Please close a drone's battery tray for good, so that no child can open it. Datum: the craft's centre plane, tail toward +y, floor at z 0, mm.

The tray's rim is at z 29.2, 29.6 wide outside with 1 mm walls, from y -22 to a curved tail at 55. The bay's roof is at z 30.45.

Under you lie:
- the cell, ending at y 51.0, top z 28.2, underside 16.9; it must not slide back;
- a latch tongue in the tray's floor, 18 wide, ending at y 52.2, top z 15.3; stop it before it reaches the cell, but let it rise 1.2;
- the charger board, 26.6 x 14, centred at y -13.7, top z 25.2, held only from below;
- its socket, 11 wide, y -22 to -16, up to z 28.9, which takes up to 30 N toward the tail when the pack goes home;
- its micro-USB socket, at the board's +x edge, centred at y -12.5; the tray's wall has a window for each socket, open at the rim and there 11.6 wide in front and 9.1 at the side;
- a charge lamp at (-10.4, -9.6), and a warm chip near (-2.4, -11.5).

Yearly need: 50,000.

Most of this lid's work hangs below it. The plate is 1 mm of PC-ABS, which leaves 0.25 mm to the bay's roof, and it is welded ultrasonically to the tray, which must be of the same plastic. Flat on flat the whole rim would have to melt at once, and the lid would hold weakly and unevenly. So a pointed ridge, 0.3 mm high and 0.5 mm wide, runs round the plate's underside along the middle of the tray's wall, and melts first. It ends 0.3 mm short of the rim's two windows on either side, so that nothing melts into them. It is drawn as moulded; melted, it lies on the 1 mm wall as a film of at most 0.08 mm and lifts the lid by as much. That still leaves 0.17 mm to the bay's roof, and the latch's stop 0.07 mm below the cell's underside. Two shallow ribs fit inside the tray's walls with 0.1 mm of play and locate it for the weld.

Behind the cell a wall 18 mm wide reaches down to z 16.75. It keeps the cell from sliding back and stops the latch tongue after 1.45 mm as drawn and at most 1.53 mm once welded, short of the cell's underside. It is over 12 mm deep, so two ribs brace it from behind.

Three slim posts hold the board on its ledges; the weld's film leaves it at most 0.08 mm of play. A bar stands 0.1 mm behind the socket and takes the plug's push, so the solder joints do not.

A 2 mm hole shows the charge lamp, and three slots of 1.2 x 5 mm let the chip's heat out. Everything draws in one direction, so the mould is a plain one.

CAD program (build123d, mm):

```python
"""Battery lid."""

from build123d import *

DRAFT = 0.8
CORNER = 0.7
WALL = 1.2
RIB = 1.0
TAIL_Y, TAIL_R = 55, 116
PACK_HALF = 14.8
PACK_FRONT = -22
PACK_TOP = 30.2
PACK_WALL = 1.0
BEAD_W, BEAD_H, BEAD_LEAN = 0.5, 0.3, 40  # the ridge that melts in the weld, and the lean of its flanks
FRONT_GAP, SIDE_GAP, USB_Y = 12.2, 9.7, -12.5  # the ridge leaves the windows in the tray's wall free
CELL = (27, 55.5, 11.3)
CELL_Y = 23.25
LATCH_HALF = 9
LATCH_STOP_Z = 16.75
PACK_BOARD, PACK_BOARD_Y, PACK_BOARD_Z = (26.6, 14, 1.0), -13.7, 24.2
PIN_Z = 27.1
CONNECTOR_W = 11
SOCKET_L = 6
CHARGE_LAMP = (-10.4, -9.6)
CHARGER_VENT_X, CHARGER_VENT_Y = (-4.8, -2.4, 0), (-14, -9)


def pair(point):
    return [point, (-point[0], *point[1:])]


def outline(points):
    face = Face(Wire.make_polygon(points))
    return face if face.normal_at().Z > 0 else -face


def oblong(x, y, r=0):
    face = outline([(x[0], y[0]), (x[1], y[0]), (x[1], y[1]), (x[0], y[1])])
    return face.fillet_2d(r, face.vertices()) if r else face


def disc(d, at=(0, 0)):
    return Face(Wire.make_circle(d / 2, Plane((*at, 0))))


def inset(plan, by):
    face = plan.faces()[0]
    return Face(face.outer_wire().offset_2d(-by, kind=Kind.INTERSECTION)) if by else face


def prism(plan, root, tip, draft=DRAFT, true_at=None):
    """A plan carried from the height root to the height tip. It narrows toward the tip by the draft, and has its own size at the root, or at true_at."""
    solid = Solid.extrude(plan.faces()[0].moved(Location((0, 0, root))), (0, 0, tip - root))
    if not draft:
        return solid
    neutral = Plane((0, 0, root if true_at is None else true_at), z_dir=(0, 0, tip - root))
    return solid.draft([f for f in solid.faces() if abs(f.normal_at().Z) < 0.5], neutral, draft)


def post(at, d, root, tip, draft=DRAFT):
    """A round boss or core pin, d across at its tip."""
    return prism(disc(d, at), root, tip, draft, true_at=tip)


def rib(x, y, root, tip):
    """A straight rib or pocket, of these sizes at its tip."""
    return prism(oblong(x, y), root, tip, true_at=tip)


def about(middle, size):
    return middle - size / 2, middle + size / 2


def eased(plan, r=CORNER):
    """A plan, rounded at the corners that point outward."""
    face, corners = plan.faces()[0], []
    for vertex in face.vertices():
        at = Vector(vertex)
        inward = sum((edge % end * (1 - 2 * end) for edge in face.edges() for end in (0, 1) if (edge @ end - at).length < 1e-4), Vector())
        if inward.length > 0.3 and face.is_inside(at + inward * 0.05):
            corners.append(vertex)
    return face.fillet_2d(r, corners)


def tail_y(x):
    return TAIL_Y - x * x / (2 * TAIL_R)


def pack_plan(by=0, r=1.6):
    corner = (PACK_HALF, tail_y(PACK_HALF) - 0.1)
    with BuildSketch() as plan:
        with BuildLine():
            Polyline(corner, (PACK_HALF, PACK_FRONT), (-PACK_HALF, PACK_FRONT), pair(corner)[1])
            ThreePointArc(corner, (0, TAIL_Y - 0.1), pair(corner)[1])
        make_face()
    return eased(inset(plan.sketch, by), r)


def charger_vents(low, high):
    return [prism(oblong(about(x, 1.2), CHARGER_VENT_Y, 0.5), low - 0.5, high + 0.1, 0) for x in CHARGER_VENT_X]


rim, behind_cell = PACK_TOP - PACK_WALL, CELL_Y + CELL[1] / 2 + 0.3
flank = pack_plan((PACK_WALL - BEAD_W) / 2, 1.55)
with BuildPart() as bead:  # two opposite tapers cross at its point, over the middle of the tray's wall
    add(prism(flank, rim, rim - 1.5 * BEAD_H, BEAD_LEAN))
    add(prism(flank, rim - 2 * BEAD_H, rim + 0.1, BEAD_LEAN), mode=Mode.SUBTRACT)
    add(prism(oblong(about(0, FRONT_GAP), (PACK_FRONT - 1, PACK_FRONT + 2)), rim - 1, rim + 1, 0), mode=Mode.SUBTRACT)
    add(prism(oblong((PACK_HALF - 2, PACK_HALF + 1), about(USB_Y, SIDE_GAP)), rim - 1, rim + 1, 0), mode=Mode.SUBTRACT)
with BuildPart() as lid:
    add(prism(pack_plan(), rim, PACK_TOP, 8))
    add(bead.part)
    add([rib(about(x, RIB), (0, 50), rim, rim - 1) for x in about(0, 2 * (PACK_HALF - PACK_WALL - 0.1) - RIB)])
    add(rib(about(0, 2 * LATCH_HALF), (behind_cell, behind_cell + RIB), rim, LATCH_STOP_Z))  # stops the latch and the cell
    add([rib(about(x, RIB), (behind_cell + RIB / 2, tail_y(x) - 1.5), rim, LATCH_STOP_Z) for x in about(0, LATCH_HALF)])
    x, (front, back) = PACK_BOARD[0] / 2 - 0.8, about(PACK_BOARD_Y, PACK_BOARD[1] - 1.8)
    add([post(at, 1.4, rim, PACK_BOARD_Z + PACK_BOARD[2]) for at in (*pair((x, front)), (-x, back))])  # hold the board down
    add(rib(about(0, CONNECTOR_W - 1), about(PACK_FRONT + SOCKET_L + 0.7, WALL), rim, PIN_Z + 0.3))  # takes the plug's push
    add([post(CHARGE_LAMP, 2, PACK_TOP + 1, rim - 0.5, 0), *charger_vents(rim, PACK_TOP)], mode=Mode.SUBTRACT)

result = lid.part
```
